This piece joins a palletizing arm's carriage to its lift rails and holds the bearing next to the rack pinion. Datum: the column's middle, the carriage's lower edge, and the front plane of the rail blocks.

- Four blocks, 60 mm wide, are centred 88 mm to each side, 55 and 365 mm up, with M8 threads on 40 x 40 mm.
- The pinion shaft is 176 mm to the far side, 81 mm up. Its 35 x 72 x 17 bearing begins 7 mm behind the plane. The mesh depends on its distance from the far rail.
- A guard behind the bearing keeps it in its seat. Three M4 screws hold it, 44 mm from the pinion's axis.
- The cover's lips begin 18 mm in front of the plane, its inside face lies at 28.5 mm. Four pads, 16 mm across and 16 mm long, must stop 0.5 mm short of that face, 134 mm to each side.
- The carriage plate, 342 x 420 mm, lands on two legs 16 mm wide along its edges.
- Four strikers bolt to the ends, 32 mm to each side.
- Loads: 1.94 kN hanging, 2,100 N m tilting, 7.2 kN on the bearing at peak.
- 200 a year.

Mesh accuracy decides the shape. On the far side the plate is 7 mm thicker towards the rear, and the step lies against the outer sides of the far blocks, 58 mm from the pinion's axis. The blocks' face, this step and the bearing's seat are milled in one set-up, so nobody has to set the mesh by hand.

The blank is laser cut from S355. It is 16 mm thick over the blocks, which keeps its front 2 mm behind the cover's lips. The far side is 23 mm thick: 17 for the bearing and 6 for the shoulder in front of it. An ear of 50 mm radius leaves 14 mm of metal round the bearing.

Sixteen M8 screws hold the blocks, with heads sunk 8.5 mm. Twelve more hold the legs, and two 8 mm dowels place them. The pads' seats are 4 mm deep, so the pads stand out 12 mm and stop 0.5 mm short of the cover.

CAD program (CadQuery, mm):

```python
"""Saddle, seen from the front: x to the near side, y up, z forward from the blocks' front plane; the far side is at negative x.

Its shoulder lies against the far blocks, and so places the pinion's bearing from the rail.
"""

import math
import cadquery as cq

CARRIAGE_Z = 1505
LIFT_AXIS_Z = 1586
LEAD_IN = 0.5
SHAFT_BEARING_D, SHAFT_BEARING_W = 72, 17
SHAFT_BEARING_RELIEF = 62  # inside the shoulder that bears on the outer ring
TOOLING_D = 15
MODULE = 2
IDLER_TEETH = 44
TUBE_FRONT = -84
RAIL_Y = 88
BLOCK_H = 45
BLOCK_W = 60
BLOCK_PITCH = 40
SEAT_T = 6
RAIL_X = TUBE_FRONT - SEAT_T
STRIKER_Y = 32
COVER_X = -166
COVER_T = 2.5
CARRIAGE_H = 420
CARRIAGE_HALF = 171
CARRIAGE_LEG = 16
SADDLE_T, SADDLE_SHOULDER, SADDLE_EAR, BLOCK_V = 16, 7, 50, (55, 365)
PAD_D = 16
PAD_L = 16
PAD_PLAY = 0.5
PAD_U = 134
PAD_V = (16, 365)
SADDLE_X = RAIL_X - BLOCK_H
LEG_Y, LEG_SCREW_V = CARRIAGE_HALF - CARRIAGE_LEG / 2, (20, 140, 205, 270, 335, 400)
GEAR_STEP = MODULE * IDLER_TEETH
PINION_Y, PINION_V = 2 * GEAR_STEP, LIFT_AXIS_Z - CARRIAGE_Z  # the drive passes round the cover's far edge
GUARD_SCREW_R = 44
GUARD_SCREW_ANGLE = 71
SADDLE_SIDE_SCREW_V = (389, 411)
UP = (0, 0, 1)
DOWN = (0, 0, -1)
FORE = (-1, 0, 0)
NEAR = (0, -1, 0)
FAR = (0, 1, 0)
PITCH = {4: 0.7, 5: 0.8, 6: 1}
CLEAR = {8: 9}
COUNTERBORE = {8: 15}
DRILL_POINT = 0.3  # of the diameter


def turned(points):
    """A cutter that runs up from the origin, from its half profile."""
    return cq.Workplane("XZ").polyline(points).close().revolve(360, (0, 0), (0, 1)).val()


def tapped(m, depth):
    """A blind tapped hole with its drill point."""
    d = round(m - PITCH[m] + 0.01, 1)
    deep = depth + 3 * PITCH[m]
    return turned([(0, 0), (m / 2, 0), (m / 2, depth), (d / 2, depth), (d / 2, deep), (0, deep + DRILL_POINT * d)])


def bore(d, depth, lead=LEAD_IN):
    """A seat with a lead-in at its mouth."""
    return turned([(0, 0), (d / 2 + lead, 0), (d / 2, lead), (d / 2, depth), (0, depth)])


def drill(body, bit, spots, way):
    """Cuts like holes that enter at the spots and run one way."""
    for spot in spots:
        body = body.cut(bit.moved(cq.Plane(origin=spot, normal=way).location))
    return body


def polar(r, angle, x=0.0, y=0.0, z=0.0):
    return (x + r * math.cos(math.radians(angle)), y + r * math.sin(math.radians(angle)), z)


BLOCK_SPOTS = [(u, v) for u in (RAIL_Y, -RAIL_Y) for v in BLOCK_V]
BLOCK_SCREWS = [(u + a * BLOCK_PITCH / 2, v + b * BLOCK_PITCH / 2) for u, v in BLOCK_SPOTS for a in (-1, 1) for b in (-1, 1)]
LEG_DOWELS = [(LEG_Y, 80), (-LEG_Y, 368)]
SHOULDER_U, SADDLE_DEEP = -RAIL_Y - BLOCK_W / 2, SADDLE_T + SADDLE_SHOULDER
LEG_SCREWS = [(u, v) for u in (-LEG_Y, LEG_Y) for v in LEG_SCREW_V]
SADDLE_TOOLING = [(u, v) for u in (-130, 130) for v in (140, 290)]  # for holding it on the mill
GUARD_SCREWS = [polar(GUARD_SCREW_R, angle, -PINION_Y, PINION_V, -SADDLE_SHOULDER) for angle in (GUARD_SCREW_ANGLE, 180, -GUARD_SCREW_ANGLE)]
STRIKER_U = [u + y for u in (-STRIKER_Y, STRIKER_Y) for y in (-13, 13)]
PAD_SPOTS = [(u, v, SADDLE_T) for u in (-PAD_U, PAD_U) for v in PAD_V]
SADDLE_PAD_FLOOR = SADDLE_X - COVER_X - COVER_T - PAD_PLAY - PAD_L
SADDLE_SIDE_TAPS = [(CARRIAGE_HALF, v, SADDLE_T / 2) for v in SADDLE_SIDE_SCREW_V]

# plate with the bearing's ear
saddle = (
    cq.Workplane("XY", origin=(0, 0, SADDLE_T))
    .moveTo(0, CARRIAGE_H / 2)
    .rect(2 * CARRIAGE_HALF, CARRIAGE_H)
    .extrude(-SADDLE_DEEP)
    .edges("|Z")
    .fillet(4)
    .moveTo(-PINION_Y, PINION_V)
    .circle(SADDLE_EAR)
    .extrude(-SADDLE_DEEP)
)

# shoulder
saddle = saddle.cut(
    cq.Workplane("XY", origin=(SHOULDER_U, 0, -SADDLE_SHOULDER))
    .box(CARRIAGE_HALF - SHOULDER_U, CARRIAGE_H, SADDLE_SHOULDER, centered=False)
)

# through holes, from the front
saddle = (
    saddle.pushPoints([(-PINION_Y, PINION_V)])
    .hole(SHAFT_BEARING_RELIEF)
    .pushPoints(BLOCK_SCREWS)
    .cboreHole(CLEAR[8], COUNTERBORE[8], 8.5)
    .pushPoints(LEG_SCREWS)
    .hole(CLEAR[8])
    .pushPoints(SADDLE_TOOLING)
    .hole(TOOLING_D)
    .pushPoints(LEG_DOWELS)
    .hole(8)
)

# seats of the bearing and the pads
saddle = drill(saddle, bore(SHAFT_BEARING_D, SHAFT_BEARING_W), [(-PINION_Y, PINION_V, -SADDLE_SHOULDER)], UP)
saddle = drill(saddle, bore(PAD_D, SADDLE_T - SADDLE_PAD_FLOOR), PAD_SPOTS, DOWN)

# tapped holes
saddle = drill(saddle, tapped(5, 10), SADDLE_SIDE_TAPS, FORE)
saddle = drill(saddle, tapped(4, 11), GUARD_SCREWS, UP)
for v, way in ((0, FAR), (CARRIAGE_H, NEAR)):
    saddle = drill(saddle, tapped(6, 14), [(u, v, SADDLE_T / 2) for u in STRIKER_U], way)

result = saddle
```
